The fixed core of a drone's outer-rotor motor carries the winding and both bearings; 160 are needed a year. Heights are from the mounting plate, which has four M3 screws on a 35 mm circle at 45 degrees and air vents at radius 21 mm at 90, 180 and 270 degrees. The bearings are 8 x 19 x 6 mm, at 2 to 8 mm and 23 to 29 mm. The lower one takes 62 N of upward thrust; the upper one must slide on a wave washer 0.6 mm high beneath it. The stator, with a 24.06 mm bore, sits from 14 to 28 mm and brings up to 1.4 N m. Its lead block, 10.6 mm wide, comes down at 0 degrees between radii 19 and 24 mm. A rotating bell 62 mm across begins 9 mm up. Spray and cooling air pass through.

Both bearing seats and the stator's seat must run true to one axis, so the base is turned from 6061-T6 and then milled. It is anodised with the fits masked.

A flange 8 mm thick carries the motor. It widens from 50 mm at the plate to 60 mm and ends 1 mm below the bell. Above it stands a 24 mm tower for the stator, with a 28 mm step at 14 mm for the stator to rest on.

The lower seat is 18.99 mm, a light press, and ends at a shoulder 8 mm up. Thrust pushes the bearing against that shoulder, not out of its seat. The upper seat is 19.02 mm, so its bearing slides and the wave washer can preload both. Between them the bore is 17 mm. The wall round the upper bearing is still 2.5 mm.

Three 9 mm vents meet those of the plate. At 0 degrees an 11 mm notch takes the lead block, and so sets the stator's angle while its glue cures. The four screw holes are tapped through the flange.

The part in CadQuery (millimetres):

```python
"""Motor base."""

from math import cos, radians, sin
import cadquery as cq

LEAD_IN = 0.4
MOTOR_PCD = 35
BASE_FOOT_D, BASE_D, BASE_H = 50, 60, 8
TOWER_D, TOWER_H, TOWER_BORE, SEAT_D = 24, 29, 17, 28
BEARING_D = 19
BEARING_W = 6
BEARING_SEAT, FLOAT_SEAT = BEARING_D - 0.01, BEARING_D + 0.02  # M7 for the lower bearing, which takes the thrust; the upper one slides in G7
WAVE_GAP = 0.6
VENT_ANGLES = (90, 180, 270)
VENT_D, VENT_R, NOTCH_W, NOTCH_R, NOTCH_CORNER = 9, 21, 11, 16, 3
STATOR_Z = 14
BEARING_ZS = (BASE_H - BEARING_W, TOWER_H - BEARING_W)


def turned(x, y, angle):
    """The point x, y turned about the origin."""
    a = radians(angle)
    return x * cos(a) - y * sin(a), x * sin(a) + y * cos(a)


MOTOR_SCREWS = [turned(MOTOR_PCD / 2, 0, a) for a in range(45, 360, 90)]

BASE_PROFILE = ((BASE_FOOT_D / 2, 0), (BASE_D / 2, 5), (BASE_D / 2, BASE_H), (SEAT_D / 2, BASE_H), (SEAT_D / 2, STATOR_Z), (TOWER_D / 2, STATOR_Z),
                (TOWER_D / 2, TOWER_H - LEAD_IN), (TOWER_D / 2 - LEAD_IN, TOWER_H))
WAVE_Z = BEARING_ZS[1] - WAVE_GAP
BASE_BORE = ((FLOAT_SEAT / 2 + LEAD_IN, TOWER_H), (FLOAT_SEAT / 2, TOWER_H - LEAD_IN), (FLOAT_SEAT / 2, WAVE_Z), (TOWER_BORE / 2, WAVE_Z),
             (TOWER_BORE / 2, BASE_H), (BEARING_SEAT / 2, BASE_H), (BEARING_SEAT / 2, LEAD_IN), (BEARING_SEAT / 2 + LEAD_IN, 0))
BASE_VENTS = [turned(VENT_R, 0, a) for a in VENT_ANGLES]

screws = cq.Workplane("XY").pushPoints(MOTOR_SCREWS).circle(1.5).extrude(BASE_H)
vents = cq.Workplane("XY").pushPoints(BASE_VENTS).circle(VENT_D / 2).extrude(BASE_H)
# takes the stator's lead block, and so clocks it
notch = (
    cq.Workplane("XY")
    .box(BASE_D / 2, NOTCH_W, BASE_H, centered=(False, True, False))
    .edges("|Z")
    .fillet(NOTCH_CORNER)
    .translate((NOTCH_R, 0, 0))
)

base = (
    cq.Workplane("XZ")
    .polyline([*BASE_PROFILE, *BASE_BORE])
    .close()
    .revolve(360, (0, 0, 0), (0, 1, 0))
    .cut(screws)
    .cut(vents)
    .cut(notch)
)

result = base
```
